The cast-iron base of a welding robot is open underneath, where its cables turn upward. This part closes it against dust and splashes, and carries a cable bracket.

Datum: foot plane z = 0, the robot's upright axis x = y = 0.

- Recess in the foot, its ceiling at z = 11. Its outline is a taut line round arcs at (76, ±40) r13, (48, ±110) r13, (−10, ±102) r15, (−40, ±82) r13, a hollow (−68, ±72) r14, and (−140, ±46) r13.
- M5 threads, 9 mm deep, in that ceiling at (79, ±42), (−38, ±82) and (−136, ±52).
- The bracket's 3 mm foot stands on the upper face, held from above by M5 × 8 screws at (32, ±20). Its cables pull with up to 50 N, 45 mm higher.
- Nothing may reach below z = 0.
- Removable for service.
- 300 a year.

The recess settles the outline, so I follow it with 1 mm of play all round. What is left to choose is thickness and material.

Thickness has to satisfy two screws. A cap screw's head is 5 mm high, and the recess is 11 mm deep: a 5 mm plate leaves the heads 1 mm above the pedestal. The bracket's M5 × 8 screws pass its 3 mm foot and have 5 mm left, so they fill a tapped hole in 5 mm plate and end flush below. No nuts or welded bosses are needed. These two holes go right through, so their screws are set with thread lock, which seals the threads against splashes.

The bracket's load is small, 50 N × 45 mm = 2.3 N m, so mild steel S235 is enough. The plate is laser cut, which handles the curved outline without a tool, then tapped at the two bracket holes and zinc plated. Six 5.5 mm holes clear the fixing screws. A bead of liquid gasket seals the rim, which saves a cut gasket of this shape.

CAD program (FreeCAD, mm):

```python
"""Floor plate, drawn with its underside on z = 0; in the base that face lies at z = 6."""

from math import acos, atan2, cos, degrees, hypot, radians, sin

import FreeCAD as App
import Part
from FreeCAD import Vector


def polar(r, angle, at):
    return at[0] + r * cos(radians(angle)), at[1] + r * sin(radians(angle))


def arcs_round(circles):
    """Start, middle and end of each arc of a taut line, anticlockwise round circles (u, v, r); a negative r is a hollow."""
    normals = [degrees(atan2(b[1] - a[1], b[0] - a[0]) - acos((a[2] - b[2]) / hypot(b[0] - a[0], b[1] - a[1]))) for a, b in zip(circles, circles[1:] + circles[:1])]
    arcs = []
    for (u, v, r), before, after in zip(circles, normals[-1:] + normals, normals):
        sweep_by = (after - before) % 360 - (360 if r < 0 else 0)
        arcs.append([polar(r, before + sweep_by * share, (u, v)) for share in (0, 0.5, 1)])
    return arcs


def outline(circles, h):
    arcs = [[Vector(u, v, h) for u, v in arc] for arc in arcs_round(circles)]
    edges = []
    for arc, onward in zip(arcs, arcs[1:] + arcs[:1]):
        edges.append(Part.Arc(*arc).toShape())
        edges.append(Part.makeLine(arc[2], onward[0]))
    return Part.Wire(edges)


CLEAR = {3: 3.4, 4: 4.5, 5: 5.5, 6: 6.6, 8: 9, 10: 11}
FLOOR_HALF = [(76, 40, 12), (48, 110, 12), (-10, 102, 14), (-40, 82, 12), (-68, 72, -15), (-140, 46, 12)]
FLOOR_PLATE = FLOOR_HALF + [(u, -v, r) for u, v, r in FLOOR_HALF[::-1]]
FLOOR_THICK = 5
FLOOR_SCREWS = [(u, s * v) for u, v in ((79, 42), (-38, 82), (-136, 52)) for s in (-1, 1)]
STAY_SCREWS = [(32, -20), (32, 20)]
FLOOR_TAPS = [(5, STAY_SCREWS)]
holes = [(CLEAR[5], FLOOR_SCREWS), *FLOOR_TAPS]

part = Part.Face(outline(FLOOR_PLATE, 0)).extrude(Vector(0, 0, FLOOR_THICK))
for d, places in holes:
    for u, v in places:
        part = part.cut(Part.makeCylinder(d / 2, FLOOR_THICK, Vector(u, v, 0)))

result = part
Part.show(result)
```
